Flat covers close the sides and ends of a warehouse robot. At two corners a rounded cover must join them above the slot that its scanners look through.

Measured from the corner's upright centre axis and from the ground:

- The flat covers' outer faces lie 133 mm from the axis. They end 20.3 mm past the point where the rounding begins, and the faces must run on without a step.
- Brackets at both ends offer flat faces 131.1 mm from the axis, with M4 threads 13 mm past the rounding, at heights of 185 and 219 mm.
- The slot below must stay free up to 163 mm; a rim closes the top at 251 mm.
- Small errors in the frame's height must be taken up on fitting.
- The cover is seen and gets scuffed. Air from -25 to 45 °C.
- Yearly need: 100.

The faces and brackets leave 1.9 mm, which is a stock sheet thickness. So the cover is DC01 sheet of 1.9 mm, laser-cut flat, rolled to 133 mm outside and powder-coated. DC01 is soft enough to roll evenly, and at this volume rolling needs no special tool.

A straight tail of 19.7 mm follows the quarter round at each end. The tails lie flat on the brackets, which a curve up to the seam would not, and leave a narrow joint to the flat covers.

The cover is 87 mm high and reaches from 163 to 250 mm, 1 mm short of the rim. Each tail has two upright slots, 9 × 4.5 mm, for the M4 screws. They let it move about 2 mm down, and up by the 1 mm that is free under the rim, so that its edge can be lined up with the slot and the neighbouring covers before the screws are tightened. A cover of the full 88 mm would touch the rim and couldn't move up: where the frame stands 1 mm low, it would hang 1 mm into the slot.

The model, in build123d:

```python
"""Upper corner."""

from build123d import *

GAUGE_14 = 1.9
CLEAR = {3: 3.4, 4: 4.5, 5: 5.5, 6: 6.6, 8: 9, 10: 11, 12: 13.5}
BODY_R = 133
COVER_T = GAUGE_14
RIM_Z = 251
RIM_PLAY = 1  # free under the rim, so that the cover can move up on fitting
COVER_TAIL = 20
SEAM_GAP = 0.6
SLOT_Z1 = 163
UPPER_ROWS = (185, 219)
SEAM_STEP = 7
SEAM_SLOT = 9
UPPER_BAND = (SLOT_Z1, RIM_Z - RIM_PLAY, UPPER_ROWS)
CORNER_TAIL = COVER_TAIL - SEAM_GAP / 2
CORNER_HOLE_TURNS = (22.5, 67.5)
SMALL_HOLE = 4
NOTCH_W, NOTCH_Z, NOTCH_R = 56, 115, 4


def top(z):
    return Plane.XY.offset(z)


def corner_cover(z0, z1, rows, hole_z=None, notch=False):
    """A rolled quarter about the corner's centre, with a straight tail at each end."""
    with BuildPart() as cover:
        with BuildSketch(top(z0)):
            Circle(BODY_R)
            Circle(BODY_R - COVER_T, mode=Mode.SUBTRACT)
            Rectangle(BODY_R, BODY_R, align=Align.MIN, mode=Mode.INTERSECT)
            with Locations((BODY_R, 0)):
                Rectangle(COVER_T, CORNER_TAIL, align=Align.MAX)
            with Locations((0, BODY_R)):
                Rectangle(CORNER_TAIL, COVER_T, align=Align.MAX)
        extrude(amount=z1 - z0)
        with BuildSketch(Plane.YZ.offset(BODY_R), Plane.XZ.offset(-BODY_R)):
            with Locations(*[(SEAM_STEP - COVER_TAIL, z) for z in rows]):
                SlotOverall(SEAM_SLOT, CLEAR[4], rotation=90)
        extrude(amount=2 * COVER_T, both=True, mode=Mode.SUBTRACT)
        if hole_z:
            with Locations(*[Rot(0, 0, a) * Pos(BODY_R, 0, hole_z) * Rot(0, 90, 0) for a in CORNER_HOLE_TURNS]):
                Hole(SMALL_HOLE / 2, 2 * COVER_T)
        if notch:
            with BuildSketch(Plane.YZ.rotated((0, 0, 45))):
                with Locations((0, z1)):
                    RectangleRounded(NOTCH_W, 2 * (z1 - NOTCH_Z), NOTCH_R)
            extrude(amount=BODY_R + 1, mode=Mode.SUBTRACT)
    return cover.part


result = corner_cover(*UPPER_BAND)
```
